- One post of a two-post mast on a small robot. It carries one end of two parallel cross shafts that run a belt lift.
- Datum: centre of the foot, on the deck; heights go up, x forward.
- Deck: 1.6 mm sheet. Two M3 screws come up at x = ±7.5 and two 2 mm dowels at x = ±3.5.
- Lower shaft: height 16.24, x = 0, in a 10 mm plastic bush.
- Upper shaft: height 229.6, x = 0. Its bush sits in a tensioner that turns about x = -0.75, with a round body 13.96 mm across and 5 long. It goes in from the inner face and must be locked from above.
- Two ties 2.5 mm wide hold a battery panel to the rear edge at heights 85 and 121.
- Load: up to 35 N from each shaft, pulling the two together.
- Room: 30 mm fore and aft, height 270.
- Low weight matters, since it stands high on the robot. Number a year: 1.

The load is small, 35 N in compression, so stiffness at the bearings and low weight decide the shape. I cut the profile from 6.35 mm aluminium plate, 25.4 wide and 243 high, then machine the foot and bore the seats.

Seven bays of two triangular windows take out about 28 g. The chords beside them are 5 mm wide, so the stress is 35 / (2 × 5 × 6.35) = 0.6 MPa. The ties pass through the windows and round the rear chord, and the rungs keep them from sliding far. Window corners have a 0.5 mm radius for the cutting beam.

The tensioner's seat is 14 mm across and 5.2 deep, which leaves a 1.15 mm lip behind it. Its centre is 0.75 mm to the rear, as the tensioner's axis asks. An M3 hole from the top edge takes the locking screw.

The foot's M3 holes are 12.5 mm deep and pass beside the lower bush seat.

The model, in FreeCAD:

```python
"""Left upright. x is forward and y goes up from the foot; z = 0 is the outer face, and the inner one is at z = 6.35.

The lift servo sits on the other post.
"""

import FreeCAD as App
import Part
from FreeCAD import Vector

DECK_TOP = 55
M3 = 3
UPRIGHT_H, UPRIGHT_W, UPRIGHT_T = 243, 25.4, 6.35
TRUSS_TOP, BAY_PITCH, BAY_H, BAY_W = 270, 27.9, 23.2, 15.4
TRUSS_R = 0.5  # corners rounded for the beam
LEFT_BAYS = 7
FOOT_PITCH = 15
FOOT_DEPTH = 12.5
DOWEL_D = 2
DOWEL_L = 6
DOWEL_PITCH = 7
BELT_PITCH = 5.08
BELT_TEETH = 100
PULLEY_TEETH = 16
CENTRES = (BELT_TEETH - PULLEY_TEETH) * BELT_PITCH / 2
TOP_Z = 284.6
LOW_Z = TOP_Z - CENTRES
LEAD_IN = 0.3
BUSH_OD = 10
THROW = 0.75
SEAT_D = 14
SEAT_DEPTH = 5.2


def truss_windows(bays):
    """Corners of the triangular windows, two to a bay; an upright has y = 0 at its foot."""
    windows = []
    for bay in range(bays):
        top, hand = TRUSS_TOP - DECK_TOP - bay * BAY_PITCH, (-1) ** bay
        w = hand * BAY_W / 2
        windows.append([(w, top), (-w, top), (w, top - BAY_W)][::hand])
        windows.append([(-w, top - BAY_H), (w, top - BAY_H), (-w, top - BAY_H + BAY_W)][::hand])
    return windows


LOW_SEAT, TOP_SEAT = (0, LOW_Z - DECK_TOP), (-THROW, TOP_Z - DECK_TOP)


def bore(seat, diameter, depth):
    """Bore from the inner face, with a lead-in at its mouth."""
    r = diameter / 2
    return [
        Part.makeCylinder(r, depth, Vector(*seat, UPRIGHT_T - depth)),
        Part.makeCone(r, r + LEAD_IN, LEAD_IN, Vector(*seat, UPRIGHT_T - LEAD_IN)),
    ]


plate = Part.makeBox(UPRIGHT_W, UPRIGHT_H, UPRIGHT_T, Vector(-UPRIGHT_W / 2, 0, 0))
windows = []
for corners in truss_windows(LEFT_BAYS):
    points = [Vector(x, y, 0) for x, y in corners]
    face = Part.Face(Part.makePolygon(points + points[:1]))
    windows.append(face.extrude(Vector(0, 0, UPRIGHT_T)))
plate = plate.cut(windows)

# upright edges, except the two at the foot
edges = [e for e in plate.Edges if e.BoundBox.ZLength > UPRIGHT_T / 2 and e.CenterOfMass.y > 1]
plate = plate.makeFillet(TRUSS_R, edges)

holes = bore(LOW_SEAT, BUSH_OD, UPRIGHT_T)
holes.append(Part.makeCylinder(BUSH_OD / 2, UPRIGHT_T, Vector(*TOP_SEAT, 0)))
holes += bore(TOP_SEAT, SEAT_D, SEAT_DEPTH)
holes.append(  # the eccentric's set screw
    Part.makeCylinder(M3 / 2, UPRIGHT_H - TOP_SEAT[1], Vector(*TOP_SEAT, UPRIGHT_T / 2), Vector(0, 1, 0))
)
for s in (-1, 1):
    holes.append(Part.makeCylinder(M3 / 2, FOOT_DEPTH, Vector(s * FOOT_PITCH / 2, 0, UPRIGHT_T / 2), Vector(0, 1, 0)))
    holes.append(Part.makeCylinder(DOWEL_D / 2, DOWEL_L, Vector(s * DOWEL_PITCH / 2, 0, UPRIGHT_T / 2), Vector(0, 1, 0)))

result = plate.cut(holes).removeSplitter()
Part.show(result)
```
